- Job: end a 1/4 in gas line in a face that seals on a flat metal gasket. Positions run back from the sealing line.
- Gasket at 0: annealed 316L, nickel or copper, 11.9 × 5.6 × 0.7 mm, sealed on a 7.85 mm circle. Each face is dented by up to 0.18 mm.
- Gasket retainer, between 0 and the nut's seat: clips over 11.4 mm diameter.
- Nut: seats at 4.8 mm and reaches back to 22.8 mm. Bore 9.1 mm; its 12.75 mm thread core must pass over the head.
- Tube: 6.35 mm outside, 0.89 mm wall, butt welded without filler within 35 mm. The weld head needs 5 mm of plain tube diameter.
- Loads: 11 kN clamping plus 351 bar inside at room temperature.
- Dry process gas or high vacuum, baked at 200 °C; no blind pockets. Service up to 538 °C with a steel gasket, at less pressure.
- 50,000 a year.

The seal must dent annealed steel and survive, so I turn the part from strain-hardened 316L bar with at least 450 MPa yield. Turning solid bar avoids the pores of a casting.

The seal is a round bead, 0.8 radius and 0.7 high. A 0.18 dent wraps it 39 degrees each side; its arc holds for 60 degrees inside and about 70 outside. A cone drains the mouth into a straight 4.6 bore that matches the tube.

A 12.65 collar clears the thread core by 0.05 a side and takes the nut. The 8.9 shank guides the nut. Beside the collar it is undercut to 8.6, so that the 0.25 corner radius ends at the nut's 9.1 bore.

A steep cone leads down to a 6.35 stub, 6.4 long, with a square end for the weld. At 351 bar its hoop stress is 113 MPa, safe at room temperature even where welding anneals it to 170 MPa yield. A hotter line must run at less pressure. Overall length is 30.5.

Honing the bead removes the tool seam.

The model, in OpenSCAD:

```openscad
// Gland. Axis along z, weld face at z = 0.

$fn = 96;

LENGTH = 30.5;  // weld face to bead crest
BORE_D = 4.6;
ROOT_R = 0.25;  // inside corners of the head
STUB_D = 6.35;
STUB_L = 6.4;
WELD_EDGE = 0.1;  // deburred only, inside and out: the orbital weld takes no filler
STEP_ANGLE = 30;  // off the square
STEP_FOOT_R = 0.4;
STEP_RIM_R = 0.3;
SHANK_D = 8.9;
RELIEF_D = 8.6;  // undercut, so that the nut bears flat on the collar
RELIEF_W = 1.0;
RELIEF_ANGLE = 20;
HEAD_L = 4.8;  // bead crest to the collar's rear face
COLLAR_D = 12.65;
COLLAR_T = 1.5;
COLLAR_EDGE = 0.15;
NOSE_D = 11.4;
NOSE_EDGE = 0.25;
BEAD_D = 7.85;  // crest circle
BEAD_R = 0.8;  // one arc over the crest, true within 0.005 and polished to Ra 0.1 micrometre
BEAD_H = 0.7;
MOUTH_ANGLE = 30;  // cone from bead to bore, off the square
MOUTH_DROP = 0.4;  // crest to the cone's rim
SHANK_Z = STUB_L + (SHANK_D - STUB_D) / 2 * tan(STEP_ANGLE);
COLLAR_Z = LENGTH - HEAD_L;
RAMP_Z = COLLAR_Z - RELIEF_W;
RELIEF_Z = RAMP_Z + (SHANK_D - RELIEF_D) / 2 / tan(RELIEF_ANGLE);
NOSE_Z = COLLAR_Z + COLLAR_T;
FACE_Z = LENGTH - BEAD_H;
MOUTH_D = BEAD_D - 2 * sqrt(MOUTH_DROP * (2 * BEAD_R - MOUTH_DROP));
MOUTH_Z = LENGTH - MOUTH_DROP;
THROAT_Z = MOUTH_Z - (MOUTH_D - BORE_D) / 2 * tan(MOUTH_ANGLE);

// Where the bead's arc runs into its root fillet, and where it meets the mouth
BEAD_Z = LENGTH - BEAD_R;
BEAD_FOOT_A = asin((FACE_Z + ROOT_R - BEAD_Z) / (BEAD_R + ROOT_R));
BEAD_MOUTH_A = 180 - asin((MOUTH_Z - BEAD_Z) / BEAD_R);

// Tangent length of a fillet on the step, per unit of radius
STEP_TANGENT = tan((90 - STEP_ANGLE) / 2);

// Points of an arc about c, from angle a to angle b
function arc(c, r, a, b) =
    let (n = ceil(abs(b - a) / 360 * $fn))
    [for (i = [0:n]) let (t = a + (b - a) * i / n) c + r * [cos(t), sin(t)]];

module wall() {
    polygon(concat(
        // bore
        [[BORE_D / 2, THROAT_Z],
         [BORE_D / 2, WELD_EDGE],
         [BORE_D / 2 + WELD_EDGE, 0]],
        // stub
        [[STUB_D / 2 - WELD_EDGE, 0],
         [STUB_D / 2, WELD_EDGE]],
        arc([STUB_D / 2 + STEP_FOOT_R, STUB_L - STEP_FOOT_R * STEP_TANGENT],
            STEP_FOOT_R, 180, 90 + STEP_ANGLE),
        // shank
        arc([SHANK_D / 2 - STEP_RIM_R, SHANK_Z + STEP_RIM_R * STEP_TANGENT],
            STEP_RIM_R, STEP_ANGLE - 90, 0),
        [[SHANK_D / 2, RAMP_Z]],
        // relief
        [[RELIEF_D / 2, RELIEF_Z]],
        arc([RELIEF_D / 2 + ROOT_R, COLLAR_Z - ROOT_R], ROOT_R, 180, 90),
        // collar
        [[COLLAR_D / 2 - COLLAR_EDGE, COLLAR_Z],
         [COLLAR_D / 2, COLLAR_Z + COLLAR_EDGE],
         [COLLAR_D / 2, NOSE_Z - COLLAR_EDGE],
         [COLLAR_D / 2 - COLLAR_EDGE, NOSE_Z]],
        // nose
        arc([NOSE_D / 2 + ROOT_R, NOSE_Z + ROOT_R], ROOT_R, 270, 180),
        [[NOSE_D / 2, FACE_Z - NOSE_EDGE],
         [NOSE_D / 2 - NOSE_EDGE, FACE_Z]],
        arc([BEAD_D / 2 + (BEAD_R + ROOT_R) * cos(BEAD_FOOT_A), FACE_Z + ROOT_R],
            ROOT_R, 270, 180 + BEAD_FOOT_A),
        // bead, down to the rim of the mouth
        [for (i = [1:48])
            let (t = BEAD_FOOT_A + (BEAD_MOUTH_A - BEAD_FOOT_A) * i / 48)
            [BEAD_D / 2 + BEAD_R * cos(t), BEAD_Z + BEAD_R * sin(t)]]
    ));
}

rotate_extrude() wall();
```
